This is the thumb side of a toy's hand-held remote. Datum: the 3 mm lamp's centre on the face, z outward, y toward the aerial, mm.

- Rear shell: seam at z = -9, outline 125 x 80, with a lip 0.9 thick and 1.4 high, 1 inside the edge. Its floors for 2.2 mm screws end at z = -13, at (±46, -26) and (±43.3, 17).
- Circuit board: top at z = -13; screws at (±33.4, -24.5) and (±15, 21); 2.3 locating holes at (±34.5, -18.5).
- Sticks: pivots (±29.3, 2.2, -6), 25 degrees each way, domes of radius 14.5, necks 6 across; knobs 15.6 across, already on when the board goes in.
- Buttons: 7.3 across, x = ±13.3 and ±24.7, y = -24.5; flange tops at z = -4, free play 0.4; pressed with 1.6 N.
- Slider: y = -14.6, plate 12.8 x 9.4, neck 6.4 x 4.7, travel 2 along x.
- Shared upper edge: keys 20.4 x 6.6 at x = ±28, cap 27.2 x 7.6 at x = 0; flanges stop at y = 30.2 and 31.5.
- 100,000 a year.

So many openings and seats in one piece call for a moulding. ABS gives a stiff, clean face at 2 mm thick. Nearly everything points along z, so the mould opens in one direction. The windows for keys and cap are cut by the seam and need no slide.

Round each stick the face rises into a dome, 15.1 mm in radius inside, which leaves 0.6 mm to the moving one. Its window is 19.8 mm square with 7 mm corners, and the neck clears it at 25 degrees while the other axis is at rest. Toward a corner the window stops the stick at about 22 degrees in both.

Each button runs in a 7.7 mm guide that ends at z = -3.6, which gives the 0.4 mm of play. The slider lies in a recess 0.8 mm deep over a slot of 8.9 x 5.2 mm, long enough for neck and travel with about 0.2 mm at each end.

Eight cored posts end at z = -13 for board and rear shell. Two 2 mm pilots reach on to -18.4, so the board is guided before its lamp and switches meet anything. The stick knobs go through their windows earlier, unguided, with 2 mm to spare on each side.

The model, in CadQuery:

```python
"""Front shell."""

import math
import cadquery as cq

DRAFT = 1
CASE_WALL, SEAM_Z, BACK_Z = 2, -9, -19.2
CASE_EDGE = [(0, 35.4), (16, 35.3), (31, 34.7), (42.5, 32.2), (50, 24.5), (56.5, 10.5), (61.2, -6.5), (62.7, -21),
             (61.6, -32.5), (57, -40.5), (48, -44.7), (35, -43.6), (17, -41.5), (0, -40.7)]  # right half, at the seam
CASE_FACE = [(0, 30.4), (14, 30.3), (27, 29.6), (37.5, 26.3), (44.5, 18.8), (50, 6.5), (53.3, -8), (54.3, -20),
             (53.3, -27.8), (50, -32.8), (44, -35), (33, -35.5), (16, -35.7), (0, -35.7)]
CASE_BACK = [(0, 30.6), (14, 30.6), (27, 30.2), (38, 27.2), (44.5, 19.5), (49.5, 6.5), (52.5, -8), (53, -19),
             (52, -25.5), (48.8, -30), (43, -32), (32, -32.2), (16, -32.2), (0, -32.2)]
LIP_T, LIP_H, LIP_PLAY, LIP_BREAK = 1, 1.4, 0.1, 83  # the lip leaves out the keys
LINE_W, LINE_DEPTH = 0.6, 0.35
FAN_TOP, FAN_CORNER, FAN_FOOT, FAN_SEAT, FAN_BEAD = 24.4, (15.4, 20.8), (7.1, 3.8), 5.4, 1
STICK_X = 29.3
STICK_Y = 2.2
PIVOT_Z = -6
RING_R, RING_H, BULGE_R, BULGE_IN = 17.6, 1.5, 17, 15.1
WINDOW_W, WINDOW_R = 19.6, 7
BUTTONS = {"left trim": -24.7, "right trim": -13.3, "flip": 13.3, "speed": 24.7}
BUTTON_Y = -24.5
BUTTON_HOLE_D = 7.7
BUTTON_STOP = -4
FREE_PLAY = 0.4  # of a button or key, so that no tolerance holds its switch down
SLIDER_Y = -14.6
SLIDER_TRAVEL = 2
RECESS = (15.8, 10)
RECESS_DEPTH = 0.8
SLIDER_NECK = (6.4, 4.7)
SLOT_PLAY = 0.25
RECESS_FLOOR = -2.5
LAMP_HOLE_D, LAMP_Z = 3.3, -5
KEY_X = 28
KEY_W = 20.4
KEY_H = 6.6
KEY_STOP = 29.8
AERIAL_W = 27.2
AERIAL_H = 7.6
AERIAL_STOP = 31.5
FLANGE_T = 1.2
RIB_T = 1.2
PLAY = 0.2
RC_HIGH = 26
RC_T = 1.6
RC_TOP = PIVOT_Z - 7
RC_SCREWS = [(s * x, y) for s in (-1, 1) for x, y in ((33.4, -24.5), (15, 21))]
RC_PILOTS = [(-34.5, -18.5), (34.5, -18.5)]
RC_PILOT_D = 2
RC_PILOT_END = -18.4
CASE_SCREWS = [(s * x, y) for s in (-1, 1) for x, y in ((46, -26), (43.3, 17))]
POST_D = 4.6
POST_PILOT_D = 1.75
WELL_Z = -14.6


def turned(points):
    """A solid of revolution about z from a polygon of (radius, z)."""
    return cq.Workplane("XZ").polyline(points).close().revolve(360, (0, 0, 0), (0, 1, 0))


def post(d, z0, z1):
    """A round boss or core pin, d across at z1 and wider by the draft toward z0."""
    return turned([(0, z0), (d / 2 + abs(z1 - z0) * math.tan(math.radians(DRAFT)), z0), (d / 2, z1), (0, z1)])


def block(w, l, z0, z1, r=0, draft=DRAFT):
    """A rib or pocket, w by l at z1 and wider by the draft toward z0."""
    more = abs(z1 - z0) * math.tan(math.radians(draft))
    sections = []
    for z, grow in ((z0, more), (z1, 0)):
        section = cq.Sketch().rect(w + 2 * grow, l + 2 * grow)
        if r:
            section = section.vertices().fillet(r + grow)
        sections.append(section.moved(cq.Location(cq.Vector(0, 0, z))))
    return cq.Workplane("XY").placeSketch(*sections).loft(ruled=True)


def whole(half, inset=0):
    """A right half and its mirror image as one ring of points, moved in by inset."""
    ring = [cq.Vector(x, y) for x, y in half] + [cq.Vector(-x, y) for x, y in half[-2:0:-1]]
    ways = [((p - a).normalized() + (b - p).normalized()).normalized() for a, p, b in zip(ring[-1:] + ring[:-1], ring, ring[1:] + ring[:1])]
    return [p + cq.Vector(way.y, -way.x) * inset for p, way in zip(ring, ways)]


def loop(points, z):
    edge = whole(CASE_EDGE)
    steps = [(b - a).Length for a, b in zip(edge, edge[1:] + edge[:1])]
    marks = [sum(steps[:k]) for k in range(len(steps) + 1)]
    spline = cq.Edge.makeSpline([cq.Vector(p.x, p.y, z) for p in points], periodic=True, parameters=marks)
    return cq.Wire.assembleEdges([spline])


def case(side, depth=0):
    """The front (side 1) or rear half of the case as a solid, or what lies that far under its skin."""
    flat, z = (CASE_FACE, 0) if side > 0 else (CASE_BACK, BACK_Z)
    seam, end = whole(CASE_EDGE, depth), whole(flat, depth * 0.3)
    rings, last = [], math.radians(76)
    for k in range(9):
        up = math.sin(last * k / 8) / math.sin(last)
        inward = 0.9 * (1 - math.cos(last * k / 8)) / (1 - math.cos(last)) + 0.1 * up
        start = SEAM_Z - side * depth / 10
        rings.append(loop([a + (b - a) * inward for a, b in zip(seam, end)], start + (z - side * depth - start) * up))
    return cq.Workplane(obj=cq.Solid.makeLoft(rings))


STICKS = [(-STICK_X, STICK_Y), (STICK_X, STICK_Y)]
TOP_WINDOWS = [(0, AERIAL_W, AERIAL_H, AERIAL_STOP), *[(s * KEY_X, KEY_W, KEY_H, KEY_STOP + FREE_PLAY) for s in (-1, 1)]]  # x, width, height, stop


def bulge(radius):
    """The dome round a stick, above its pivot."""
    foot = -CASE_WALL + 0.2 if radius == BULGE_R else PIVOT_Z + 1
    above = cq.Workplane("XY", origin=(0, 0, foot)).box(3 * radius, 3 * radius, 2 * radius, centered=(True, True, False))
    return cq.Workplane("XY").sphere(radius).translate((0, 0, PIVOT_Z)).intersect(above)


def top_windows():
    windows = cq.Workplane("XY")
    for x, w, h, stop in TOP_WINDOWS:
        windows = windows.union(
            cq.Workplane("XY", origin=(x, stop, SEAM_Z))
            .box(w + 2 * PLAY, 14, h + 2 * PLAY, centered=(True, False, True))
            .edges("|Y").fillet(2 + PLAY)
        )
    return windows


AERIAL_RIB_XS = [s * (AERIAL_W / 2 + PLAY + 0.15 + RIB_T / 2) for s in (-1, 1)]


def key_guides(side):
    """Ribs beside the three windows, on which the flanges of keys and aerial cap bear."""
    root = -CASE_WALL / 2 if side > 0 else BACK_Z + CASE_WALL / 2
    ribs = cq.Workplane("XY")
    for x, w, h, stop in TOP_WINDOWS:
        for s in (-1, 1):
            rib = block(RIB_T, 8, root, SEAM_Z, draft=0.5)
            ribs = ribs.union(rib.translate((x + s * (w / 2 + PLAY + 0.15 + RIB_T / 2), stop + 4, 0)))
    # The aerial cap's ribs run on behind its flange, which sits in a slot: to a screw post in front, to the board's edge behind
    start = RC_SCREWS[1][1] + POST_D / 2 - 0.7 if side > 0 else RC_HIGH + 0.4
    for x in AERIAL_RIB_XS:
        rib = block(RIB_T, AERIAL_STOP + 1 - start, root, SEAM_Z, draft=0.5)
        ribs = ribs.union(rib.translate((x, (start + AERIAL_STOP + 1) / 2, 0)))
    slot = block(RIB_T + 0.6, FLANGE_T + PLAY, SEAM_Z - side * 0.1, SEAM_Z + side * (AERIAL_H / 2 + PLAY))
    lead_in = block(RIB_T + 0.6, FLANGE_T + PLAY, SEAM_Z - side * 0.1, SEAM_Z + side * 0.6, draft=35)
    for x in AERIAL_RIB_XS:
        place = (x, AERIAL_STOP - FLANGE_T / 2, 0)
        ribs = ribs.cut(slot.translate(place)).cut(lead_in.translate(place))
    return ribs.intersect(case(side, CASE_WALL / 2), clean=False)


def fan(inset):
    """The panel above the lamp, moved in by inset."""
    x1, y1 = FAN_CORNER[0] - 1.3 * inset, FAN_CORNER[1] - 0.5 * inset
    x0, y0 = FAN_FOOT[0] - 0.5 * inset, FAN_FOOT[1] + 1.3 * inset
    edge = (
        cq.Workplane("XY")
        .moveTo(x1, y1)
        .threePointArc((0, FAN_TOP - inset), (-x1, y1))
        .sagittaArc((-x0, y0), 0.7)
        .threePointArc((0, FAN_SEAT + inset), (x0, y0))
        .sagittaArc((x1, y1), 0.7)
        .close()
    )
    return cq.Sketch().face(edge.val()).vertices().fillet(2 - inset)


def screw_post(end):
    """A post of the front shell, cored for its screw."""
    pilot = POST_PILOT_D / 2
    core = turned([(0, end), (pilot + 0.4, end), (pilot, end + 0.5), (pilot - 0.09, -CASE_WALL - 0.5), (0, -CASE_WALL - 0.5)])
    return post(POST_D - 0.2, -CASE_WALL + 0.6, end).cut(core)


surround = (
    cq.Workplane("XY", origin=(0, 0, -1))
    .circle(RING_R).extrude(RING_H + 1)
    .faces(">Z").edges().fillet(1)
    .union(bulge(BULGE_R))
)

fittings = (
    cq.Workplane("XY", origin=(0, 0, -0.45))
    .placeSketch(fan(0)).extrude(0.9)
    .cut(cq.Workplane("XY", origin=(0, 0, -1)).placeSketch(fan(FAN_BEAD)).extrude(2))
    .faces(">Z").edges().fillet(0.35)
)
for x, y in STICKS:
    fittings = fittings.union(surround.translate((x, y, 0)))
# Guides for the buttons and the lamp, and the floor of the slider's recess
for x in BUTTONS.values():
    guide = post(BUTTON_HOLE_D + 2.2, -CASE_WALL + 0.2, BUTTON_STOP + FREE_PLAY)
    fittings = fittings.union(guide.translate((x, BUTTON_Y, 0)))
fittings = fittings.union(post(LAMP_HOLE_D + 2.2, -CASE_WALL + 0.2, LAMP_Z + 1.2))
fittings = fittings.union(
    block(RECESS[0] + 2, RECESS[1] + 2, -CASE_WALL + 0.2, RECESS_FLOOR, 2).translate((0, SLIDER_Y, 0))
)
for x, y in RC_SCREWS:
    fittings = fittings.union(screw_post(RC_TOP).translate((x, y, 0)))
for x, y in CASE_SCREWS:
    fittings = fittings.union(screw_post(WELL_Z + RC_T).translate((x, y, 0)))
# Two pilots for the board
pilot = RC_PILOT_D / 2
for x, y in RC_PILOTS:
    pin = turned([(0, RC_PILOT_END), (pilot - 0.6, RC_PILOT_END), (pilot - 0.04, RC_PILOT_END + 1.2), (pilot + 0.11, -CASE_WALL + 0.6), (0, -CASE_WALL + 0.6)])
    fittings = fittings.union(pin.translate((x, y, 0)))

openings = cq.Workplane("XY")
for x, y in STICKS:
    openings = openings.union(bulge(BULGE_IN).translate((x, y, 0)))
    openings = openings.union(block(WINDOW_W, WINDOW_W, BULGE_R, 0, WINDOW_R).translate((x, y, 0)))
hole, mouth = BUTTON_HOLE_D / 2, BUTTON_STOP + FREE_PLAY
for x in BUTTONS.values():
    bore = turned([(0, mouth - 0.1), (hole + 0.4, mouth - 0.1), (hole + 0.06, mouth + 0.3), (hole, 0.1), (0, 0.1)])
    openings = openings.union(bore.translate((x, BUTTON_Y, 0)))
hole, mouth = LAMP_HOLE_D / 2, LAMP_Z + 1.2
openings = openings.union(
    turned([(0, mouth - 0.1), (hole + 0.65, mouth - 0.1), (hole + 0.05, mouth + 0.7), (hole, 0.1), (0, 0.1)])
)
openings = openings.union(block(*RECESS, 0.1, -RECESS_DEPTH, 1.2, 5).translate((0, SLIDER_Y, 0)))
openings = openings.union(
    cq.Workplane("XY", origin=(0, SLIDER_Y, 0))
    .box(SLIDER_NECK[0] + SLIDER_TRAVEL + 2 * SLOT_PLAY, SLIDER_NECK[1] + 2 * SLOT_PLAY, 8)
)
# The line round the face
openings = openings.union(
    cq.Workplane("XY")
    .add(loop(whole(CASE_FACE, 0.15), -LINE_DEPTH))
    .add(loop(whole(CASE_FACE, 0.15 + LINE_W), -LINE_DEPTH))
    .toPending()
    .extrude(LINE_DEPTH + 0.1)
)

lip_room = (
    cq.Workplane("XY")
    .add(loop(whole(CASE_EDGE, CASE_WALL - LIP_T - LIP_PLAY), SEAM_Z - 1))
    .toPending()
    .extrude(1 + LIP_H + LIP_PLAY)
    .cut(cq.Workplane("XY", origin=(0, KEY_STOP + 4, SEAM_Z)).box(LIP_BREAK - 1, 10, 10))
)

shell = (
    case(1)
    .cut(case(1, CASE_WALL), clean=False)
    .cut(lip_room, clean=False)
    .union(fittings, clean=False)
    .union(key_guides(1), clean=False)
    .cut(openings, clean=False)
    .cut(top_windows(), clean=False)
)

result = shell
```
